Eleven cables cross under the deck of a lifting cart, from a junction box on the left to motors, claws and sensors further right. They need a protected way that keeps them off the scissor below. Two deck beams run fore and aft, square tubes 100 mm wide with corners rounded to 16 mm, with their middles 655 mm left and right of the cart's centre line and their undersides level. The way crosses them at right angles. The cables are 4 to 9 mm thick, 55 mm in all if laid side by side. They come in at the left end, and several turn upward between the beams. Nothing may hang more than 70 mm below the beams. Steel welds to steel here. One per cart, six a year.

Cables must be laid in and led out upward at several places, so a closed tube would need a hole for each. I use a channel that is open at the top and at both ends.

It is 80 mm wide and 60 mm deep in 3 mm sheet. The 74 mm inside takes all eleven cables in one layer, with 19 mm left over in total, so any of them can be followed or replaced. The depth stays within the 70 mm allowed. At 1,410 mm it reaches to the outer faces of both beams. They close it from above where it passes under them, except below their rounded corners, and give it a weld at each end, along the top edges of its sides on the 68 mm where the beam is flat; the 1,210 mm between them carries only the cables.

The blank is cut from S355 sheet, rounded to 1 mm along all its edges, on both faces, and folded twice. The folds are drawn sharp; the press brake will leave its own small radius. The cables pass over the cut edges at the ends, and some leave over the top edges of the sides between the beams; sharp edges would chafe them. Rounding the whole blank is simpler than stopping short of the beams. It leaves the 3 mm edge 1 mm of flat under them, and the weld fills the rounding beside it.

The model, in FreeCAD:

```python
"""Cable duct. x runs across the cart from its centre line; z = 0 is the duct's underside, 60 mm below the beams' undersides."""

import FreeCAD as App
import Part
from FreeCAD import Vector

OUTER_ARM_X = 655
DECK_BEAM = (100, 100, 8)
DUCT = (80, 60, 3)
EDGE_R = 1  # on both faces of the sheet, all round the blank


def channel(width, height, wall, half_length):
    outer = Part.makeBox(2 * half_length, width, height, Vector(-half_length, -width / 2, 0))
    inner = Part.makeBox(2 * half_length, width - 2 * wall, height - wall, Vector(-half_length, wall - width / 2, wall))
    return outer.cut(inner)


half_length = OUTER_ARM_X + DECK_BEAM[0] / 2
duct = channel(*DUCT, half_length)
edges = [
    e for e in duct.Edges
    if abs(e.CenterOfMass.x) > half_length - 0.01 or e.CenterOfMass.z > DUCT[1] - 0.01
]
duct = duct.makeFillet(EDGE_R, edges)  # cables pass over these cut edges

result = duct
Part.show(result)
```
